We need the short cross pieces that tie the outer edge of a 15 t cart's deck frame to its main girders. Each fills the 340 mm between a girder's face and the edge beam's face. Girder, edge beam and this piece lie under one flat deck plate; the two beams are 120 mm high, and nothing may stand below them.

Take the girder's face as datum. At eight of the twelve places a 25 mm caster seat plate runs up to the piece's side, 40 mm from its centreline. The caster's axis is 145 mm from the girder, and its wheels trail 80 mm from that axis, to any side. A caster pushes up with 26 kN, shared by two pieces; double that for bumps. The frame is welded and painted, and stands over wet floors. We build 30 carts a year, so 360 pieces.

The faces around it set the outside: 340 long, 120 high to lie flush under the deck, and 80 wide to meet the seat plates. What is left to choose is the section. A standard S355 box, 80 x 120 x 6, needs only a square saw cut at each end and gives flat sides for the seat's weld.

Suppose the edge beam carries nothing. The piece is then a cantilever from the girder. With the wheels swung outward, the push comes 145 + 80 = 225 mm out: 26 kN x 225 mm = 5.85 kN m on 69.5 cm³, or 84 MPa against a yield of 355.

Both ends are welded shut. A 6 mm hole in the middle of the underside lets hot air out while the last seam closes, and later drains any condensation.

CAD program (CadQuery, mm):

```python
"""Outrigger. X runs along it and Z up; the origin is at its middle, 170 mm from the girder's face."""

import cadquery as cq

WIDTH = 2000
BEAM_H = 120
BEAM_W = 80
BEAM_T = 6
CORNER = 1.5  # outer radius of a box section, in walls
EDGE_Y = (WIDTH - BEAM_W) / 2
GIRDER_W = 100
GIRDER_Y = 530
VENT_D = 6
OUTRIGGER_L = EDGE_Y - GIRDER_Y - (BEAM_W + GIRDER_W) / 2


def box_section(length, w, h, wall):
    outer = cq.Workplane("XY").box(length, w, h).edges("|X").fillet(CORNER * wall)
    inner = (
        cq.Workplane("XY")
        .box(length, w - 2 * wall, h - 2 * wall)
        .edges("|X")
        .fillet((CORNER - 1) * wall)
    )
    return outer.cut(inner)


length = OUTRIGGER_L
vent = 0

vent_hole = (
    cq.Workplane("XY", origin=(vent, 0, -BEAM_H / 2))
    .circle(VENT_D / 2)
    .extrude(2 * BEAM_T)
)

result = box_section(length, BEAM_W, BEAM_H, BEAM_T).cut(vent_hole)
```
